A controller must know whether a cart's lift is up or down. Two inductive switches watch a vertical steel post, and this part holds them. Heights count from the floor plate's underside; its top is at 3 mm.
- Post: 24.7 mm thick; its foot is at 65.7 mm when down and 110.7 mm when up.
- Switches: M12 x 1, 50 mm long, range 4 mm, lying level at 70 and 103 mm, with their faces 2 mm from the post and a nut on each side of the bracket.
- Above 114 mm, the post's guide block reaches 26.7 mm from the post's axis toward the switches.
- Load: vibration only. 100 a year.

Nothing here needs a fold. A strip of 4.76 mm S235, laser cut 32 mm wide, stands on the floor plate and is welded along its foot. It is stiff enough for two light switches, and the 17 mm nuts have flat metal all round.

The holes are 12.5 mm, at 70 and 103 mm. With the lift down the post covers both switches; with it up, the foot is above both. One on and one off means the lift is between, so a broken lead shows as a fault once the lift is down. The switches' threads and nuts set the 2 mm gap, but the weld's position still matters, for the strip's top stands beside the guide block. The strip's near face goes 29.2 mm from the post's axis, which leaves 2.5 mm to the block. Weld it in a jig that holds its top within 1 mm of that place.

The strip ends 16 mm above the upper hole, with its corners rounded to 6 mm.

The model, in OpenSCAD:

```openscad
// Switch bracket. Its two switches see the foot of a lift post: both when it is down, neither when it is up.
//
// Drawn lying flat: y is the height above the floor plate's underside, and z points toward the post.

$fn = 96;

T_SHEET = 3.04;
T_WEB = 4.76;
FLOOR_Z = T_SHEET;
SWITCH_ZS = [70, 103];
SWITCH_BRACKET_W = 32;
SWITCH_HOLE_D = 12.5;
CORNER_R = 6;
eps = 0.01;

module outline() {
    top = SWITCH_ZS[1] + SWITCH_BRACKET_W / 2;
    hull() {
        translate([-SWITCH_BRACKET_W / 2, FLOOR_Z])
            square([SWITCH_BRACKET_W, top - CORNER_R - FLOOR_Z]);
        for (side = [-1, 1])
            translate([side * (SWITCH_BRACKET_W / 2 - CORNER_R), top - CORNER_R])
                circle(r = CORNER_R);
    }
}

difference() {
    linear_extrude(height = T_WEB)
        outline();
    for (z = SWITCH_ZS)
        translate([0, z, -eps])
            cylinder(d = SWITCH_HOLE_D, h = T_WEB + 2 * eps);
}
```
